Design the holder for the battery of a hand-held toy. All sizes are in mm, from the toy's vertical axis and the table.

The cell is a soft pouch, 52 wide, 34.5 high and 10 thick, 35 g, centred 11 behind the axis at height 32.6. A foam pad squeezed to 1.5 lies on each face, and behind the rear pad comes a plate of 49 by 34 by 1, which the housing supports. A circuit board with parts stands in front; keep 2 or more behind the axis. The housing's round inner face has a radius of 39 at height 35, 34.4 at 45 and 30.7 at 52. Its four screw seats, for thread-forming screws 2.2 x 6.5 with heads of 4.2, face forward, 15 behind the axis, at ±31.2 sideways and heights 26.5 and 35.5. The leads leave at an upper corner.

In a fall the cell pushes forward with 150 N. It must not be pierced, and it swells with age. Volume: 10,000 a year.

A pouch cell needs smooth walls all round and a closed floor toward the board, so the holder is a tray, moulded in ABS.

The pocket leaves 0.75 mm at each end of the cell and 0.5 mm above and below. It is 14 mm deep, which takes cell, squeezed pads and plate. Floor and walls are about 1.6 mm. The floor's inner edge has a 0.8 mm radius and the outer one 2.4 mm, so the wall stays even round the corner. The mouth is chamfered to lead the cell in.

The two upper corners would hit the housing where it narrows, so they are notched from 9 mm behind the axis. One notch also lets the leads out. The notches cut through the pocket's walls, and a fall can press the pouch against the cut. A sharp edge there could pierce it, so the inner edges are rounded by 0.5 mm. The notches' own corners have a 1 mm radius, so that this rounding runs on round them.

On each side, one ear spans both screws. The cell's centre lies 1.6 mm above the middle of the screws, so the upper two take 150 × 6.1 / 9 = 102 N, or 51 N each. On a 2.75 mm lever and half the ear's height, an ear of 1.6 mm, like the walls, would bear 51 × 2.75 / 3.07 = 46 MPa at its root. ABS yields near 40, so that is too weak. The ears are therefore 2 mm thick, which brings the root to 51 × 2.75 / 4.8 = 29 MPa and leaves 4.5 mm of each screw in its seat. The root gets a 0.4 mm radius and the tray a drop test.

The model, in CadQuery:

```python
"""Cell cradle."""

import math
import cadquery as cq

RIB_DRAFT = 0.6
FLOOR_R, SIDE_R, ROOT_R = 0.8, 1, 0.4  # inside corners: wall to floor, wall to wall, and the roots of the ears
CLEAR_D = 2.5
EAR_D = 5.4
EAR_T = 1.6
CELL, CELL_Y, CELL_Z, CELL_PLAY = (52, 10, 34.5), 11, 32.6, (0.75, 0.5)  # size 103450 with its protection circuit
CELL_FIT = 1.5
CELL_PLATE = (49, 34, 1)
CRADLE_Y, PLATE_Y = (CELL_Y + s * (CELL[1] / 2 + CELL_FIT) for s in (-1, 1))
CRADLE_EAR_Y, CRADLE_X, CRADLE_ROWS, CRADLE_NOTCH = 15, 31.2, (26.5, 35.5), (22, 9, 45)
CRADLE_SCREWS = [(s * CRADLE_X, z) for z in CRADLE_ROWS for s in (1, -1)]
CRADLE_EAR_T = 2  # thicker than the walls, as the cell's push in a fall bends the ears
NOTCH_EDGE = 0.5  # rounds the notches' edges where the pouch can press on them


def tan(degrees):
    return math.tan(math.radians(degrees))


def across(y, x=0, z=0):
    """The upright plane at y, drawn as seen from the front; it extrudes toward the front."""
    return cq.Workplane("XZ", origin=(x, y, z))


def cell_pocket(more, y, length, draft):
    """The cell's outline at y, drawn out toward the front; it grows by the draft."""
    def outline(grow):
        w, h = (size + 2 * (play + more + grow) for size, play in zip((CELL[0], CELL[2]), CELL_PLAY))
        return cq.Sketch().rect(w, h).vertices().fillet(SIDE_R + more + grow)

    end = outline(abs(length) * tan(draft)).moved(cq.Location(cq.Vector(0, 0, length)))
    return across(y, z=CELL_Z).placeSketch(outline(0), end).loft(ruled=True)


def cradle_notch():
    """The cradle's upper corners clear the shell, and one lets the cell's leads out."""
    x, y, z = CRADLE_NOTCH
    depth, size = 12, 20
    end = size + 2 * depth * tan(4)
    return (
        across(y, x + size / 2, z + size / 2)
        .rect(size, size)
        .workplane(offset=-depth)
        .rect(end, end)
        .loft(ruled=True)
        .faces("<Y").edges().fillet(SIDE_R)
    )


def make_cell_cradle():  # a tray whose floor stands between the cell and the main board
    front, rim = CRADLE_Y - EAR_T, PLATE_Y + CELL_PLATE[2]
    pocket = cell_pocket(0, CRADLE_Y, CRADLE_Y - rim, RIB_DRAFT).faces("<Y").edges().fillet(FLOOR_R)

    to_front, to_rim = (
        cell_pocket(EAR_T + 0.1, CRADLE_EAR_Y, CRADLE_EAR_Y - end, -RIB_DRAFT) for end in (front, rim)
    )
    cradle = to_front.union(to_rim).faces("<Y").edges().fillet(FLOOR_R + EAR_T)

    ears = (
        cq.Sketch()
        .push([(0, sum(CRADLE_ROWS) / 2)])
        .rect(2 * CRADLE_X + EAR_D, CRADLE_ROWS[1] - CRADLE_ROWS[0] + EAR_D)
        .reset()
        .vertices().fillet(EAR_D / 2)
        .reset()
        .push(CRADLE_SCREWS)
        .circle(CLEAR_D / 2, mode="s")
        .reset()
    )
    cradle = cradle.union(across(CRADLE_EAR_Y).placeSketch(ears).extrude(CRADLE_EAR_T))

    def at_wall(e):
        c = e.Center()
        return (
            CELL[0] / 2 < abs(c.x) < CRADLE_X - EAR_D / 2
            and CRADLE_EAR_Y - CRADLE_EAR_T - 0.1 < c.y < CRADLE_EAR_Y + 0.1
            and CRADLE_ROWS[0] - EAR_D < c.z < CRADLE_ROWS[1] + EAR_D
        )

    cradle = cradle.edges().filter(at_wall).fillet(ROOT_R)

    notch = cradle_notch()
    cradle = cradle.cut(pocket).cut(notch).cut(notch.mirror("YZ"))

    x, y, z = CRADLE_NOTCH

    def at_notch(e):  # only the edges on the pocket's side
        c = e.Center()
        return (
            x - 1 < abs(c.x) < CELL[0] / 2 + 1
            and y - 0.1 < c.y < rim - 0.1
            and z - 1 < c.z < CELL_Z + CELL[2] / 2 + 1
        )

    cradle = cradle.edges().filter(at_notch).fillet(NOTCH_EDGE)
    return cradle.cut(cell_pocket(0, rim - 0.5, -0.5, 45))


result = make_cell_cradle()
```
